The back of an indoor robot's head is closed by two white halves that meet at x 0, and this is the left one, of which ten a year are made. The datum is the head frame's underside over the neck axis, y to the back. The chassis offers M3 threads in its side at x -67.5, y 36, z -5 and -23. The cheek ends at y -20.3, and a 57 mm ear sits at x -74.8, y 0, z -7.6, with a 10 mm spigot and two M3 screws at y ±12. The other half has holes for 3 mm dowels at y 71, z -3 and 37. Brow levers within 10.5 mm of the middle swing out through the crown. Below z -40 the neck's bracket, 31 mm to each side, nods by ±30°. A servo bracket's top edge lies at z 68, x -21 to -16. Hands will press on the crown.

A large thin dome that is handled, yet opened for every service, needs support where hands press and few screws. I print it in white PLA, standing on its front rim in fine layers with supports inside, so the visible outside stays clean.

- **Wall:** 2.2 mm, thickened to 3.8 mm at the front rim above z 0, where hardly any cheek backs it.
- **Crown rib:** 3.5 mm thick, 0.3 mm above the servo bracket. A pressing hand closes that gap, and the bracket takes the force.
- **Fixing:** two M3 screws from the side into the chassis, with heads partly sunk in bosses. Of their 3 mm, the upper head stands about 1.9 mm proud of the dome, the lower about 0.7 mm. Two dowels at the back align the halves, so the rear seam needs no screw.
- **Openings:** a notch 14.7 mm from the middle clears the brow levers by 4 mm. Below, the cut is 40 mm from the middle, 9 mm beyond the neck's bracket.
- **Ear pad:** a flat 55 mm disc, cut off at the front rim, with a 10.4 mm hole that centres the ear.

The model, in CadQuery:

```python
"""Left rear shell."""

import math
import cadquery as cq

SLIP = 0.2  # play a side where a print takes another piece
LEAD = 0.3  # lead-in chamfer
CLEAR = {2: 2.4, 2.5: 2.9, 3: 3.4, 4: 4.5}  # screw holes in prints and folded sheet
HEAD_D = {2: 3.8, 2.5: 4.5, 3: 5.5, 4: 7}
MICRO_WIDTH, MICRO_SEAT = 12, -11.5
PITCH_Z = -40
SHELL_SCREW_Y, SHELL_SCREW_ZS, SHELL_SEAT_X = 36, (-5, -23), 67.5
BROW_AXIS_Z = 62
LEVER_XS = (3.9, 9.5)
BRACKET_X, BRACKET_T = LEVER_XS[1] - MICRO_SEAT, 5  # the servo bracket's outer face, from the middle, and its thickness
SHELL_WALL, SEAM_Y = 2.2, -20
SHELL_SECTION = ((0, 79), (24, 78.5), (45, 77), (60, 73.7), (70, 69.7), (75.4, 63.3), (77.4, 53), (76, 41.5), (73.6, 28), (72.3, 10), (72.8, -12),
                 (74.2, -33), (72.6, -45.5), (65.5, -53.5), (53, -56), (28, -57.4), (0, -57.6))
SHELL_MID, SHELL_BACK, SHELL_FULL, SHELL_RIM = 17, 78, 3.6, 3.8
NOTCH_W, NOTCH_Z, NECK_OPENING = 29.4, 65, (80, 50)
CROWN_RIB_T, CROWN_RIB_YS = 3.5, (-18, -5, 33)  # rests on a servo bracket when a hand presses the crown
DOWEL_Y, DOWEL_ZS = 71, (-3, 37)
EAR_D, EAR_Z, EAR_XS, EAR_SCREW_YS, EAR_SPIGOT = 57, -7.6, (74.8, 84), (-12, 12), 10


def polar(radius, degrees):
    return radius * math.cos(math.radians(degrees)), radius * math.sin(math.radians(degrees))


def block(xs, ys, zs):
    low, high = zip(*map(sorted, (xs, ys, zs)))
    return cq.Workplane("XY").box(*(b - a for a, b in zip(low, high)), centered=False).translate(low)


def bore(d, mouth, way, depth, lead=0.0):
    """A hole from its mouth along way, with a lead-in chamfer."""
    mouth, way = cq.Vector(*mouth), cq.Vector(*way)
    hole = cq.Workplane(obj=cq.Solid.makeCylinder(d / 2, depth, mouth, way))
    if lead:
        hole = hole.union(cq.Workplane(obj=cq.Solid.makeCone(d / 2 + lead, d / 2, lead, mouth, way)))
    return hole


def shell_section(y, size, inset):
    """The rear shells' outline at y, drawn in toward the middle by size and set in by inset."""
    points = [cq.Vector(x, z) for x, z in [*SHELL_SECTION, *[(-x, z) for x, z in SHELL_SECTION[-2:0:-1]]]]
    inward = [(b - a).normalized().cross(cq.Vector(0, 0, 1)) for a, b in zip([points[-1], *points], [*points[1:], points[0]])]
    middle = cq.Vector(0, SHELL_MID)
    moved = [middle + (p - middle) * size + n * inset for p, n in zip(points, inward)]
    moved = [cq.Vector(p.x, y, p.y) for p in moved]
    start = len(SHELL_SECTION) + 5  # the seam of the surface lies in the half that is cut away
    edge = cq.Edge.makeSpline(moved[start:] + moved[:start], periodic=True, parameters=list(range(len(moved) + 1)))
    return cq.Wire.assembleEdges([edge])


def shell_body(wall):
    """A full dome from the seam back to a small flat crown."""
    rows = [(SEAM_Y - bool(wall), 1.0), (SEAM_Y / 2, 1.0)]
    for angle in (0, 3, 8, 16, 26, 38, 51, 64, 76):
        u, v = polar(1, angle)
        rows.append(((SHELL_BACK - wall) * v ** (2 / SHELL_FULL), u ** (2 / SHELL_FULL)))
    return cq.Workplane(obj=cq.Solid.makeLoft([shell_section(y, size, wall) for y, size in rows]))


SHELL_PAD_X, SHELL_BOSS_T = EAR_XS[0] - 4.6, 2.6


def make_right_rear_shell():
    bead = cq.Workplane(obj=cq.Solid.extrudeLinear(
        shell_section(SEAM_Y - 2, 1, -2), [shell_section(SEAM_Y - 2, 1, SHELL_RIM)], cq.Vector(0, 5, 0)
    )).intersect(block((-100, 100), (SEAM_Y - 10, SEAM_Y + 10), (0, 100)))
    screw_seats = (
        cq.Workplane("YZ", origin=(SHELL_SEAT_X, 0, 0))
        .pushPoints([(SHELL_SCREW_Y, z) for z in SHELL_SCREW_ZS])
        .circle(5.5)
        .extrude(12)
    )
    dowel_seats = (
        cq.Workplane("XZ", origin=(0, DOWEL_Y - 4.5, 0))
        .pushPoints([(0, z) for z in DOWEL_ZS])
        .rect(18, 9)
        .extrude(-14)
    )
    (y0, y1, y2), rest = CROWN_RIB_YS, BROW_AXIS_Z + MICRO_WIDTH / 2 + LEAD
    rib = (
        cq.Workplane("YZ", origin=(BRACKET_X - (BRACKET_T + CROWN_RIB_T) / 2, 0, 0))
        .polyline([(y0, rest + 15), (y0, rest + 8), (y1, rest), (y2, rest), (y2, rest + 15)])
        .close()
        .extrude(CROWN_RIB_T)
    )
    room = shell_body(SHELL_WALL).cut(bead).cut(screw_seats).cut(dowel_seats).cut(rib)
    shell = shell_body(0).cut(room).cut(block((-100, 0), (SEAM_Y - 5, SHELL_BACK + 5), (-100, 100)))

    # pad for the ear
    pad = (
        cq.Workplane("YZ", origin=(SHELL_PAD_X, 0, 0))
        .center(0, EAR_Z)
        .circle(EAR_D / 2 - 1)
        .extrude(EAR_XS[0] - SHELL_PAD_X)
        .intersect(block((SHELL_PAD_X - 1, EAR_XS[0] + 1), (SEAM_Y + 0.6, 50), (-50, 50)))
    )
    shell = shell.union(pad)

    # notch for the brow levers
    notch = (
        cq.Workplane("XY", origin=(0, 0, NOTCH_Z))
        .polyline([(-1, SEAM_Y - 1), (NOTCH_W / 2 + 4, SEAM_Y - 1), (NOTCH_W / 2, SEAM_Y + 3), (NOTCH_W / 2, SHELL_BACK), (-1, SHELL_BACK)])
        .close()
        .extrude(30)
        .edges(cq.selectors.NearestToPointSelector((NOTCH_W / 2, SEAM_Y + 3, NOTCH_Z + 15)))
        .fillet(4)
    )
    neck = (
        block((-1, NECK_OPENING[0] / 2), (SEAM_Y - 1, NECK_OPENING[1]), (PITCH_Z - 30, PITCH_Z))
        .edges(cq.selectors.NearestToPointSelector((NECK_OPENING[0] / 2, NECK_OPENING[1], PITCH_Z - 15)))
        .fillet(18)
    )
    shell = shell.cut(notch).cut(neck)

    shell = shell.cut(bore(EAR_SPIGOT + 2 * SLIP, (EAR_XS[0], 0, EAR_Z), (-1, 0, 0), 6, LEAD))
    for y in EAR_SCREW_YS:
        shell = shell.cut(bore(CLEAR[3], (EAR_XS[0], y, EAR_Z), (-1, 0, 0), 6))
    for z in SHELL_SCREW_ZS:
        shell = shell.cut(bore(CLEAR[3], (SHELL_SEAT_X, SHELL_SCREW_Y, z), (1, 0, 0), 12))
        shell = shell.cut(bore(HEAD_D[3] + 0.7, (SHELL_SEAT_X + SHELL_BOSS_T, SHELL_SCREW_Y, z), (1, 0, 0), 12))
    for z in DOWEL_ZS:
        shell = shell.cut(bore(3.3, (0, DOWEL_Y, z), (1, 0, 0), 7, LEAD))
    return shell


result = make_right_rear_shell().mirror("YZ")
```
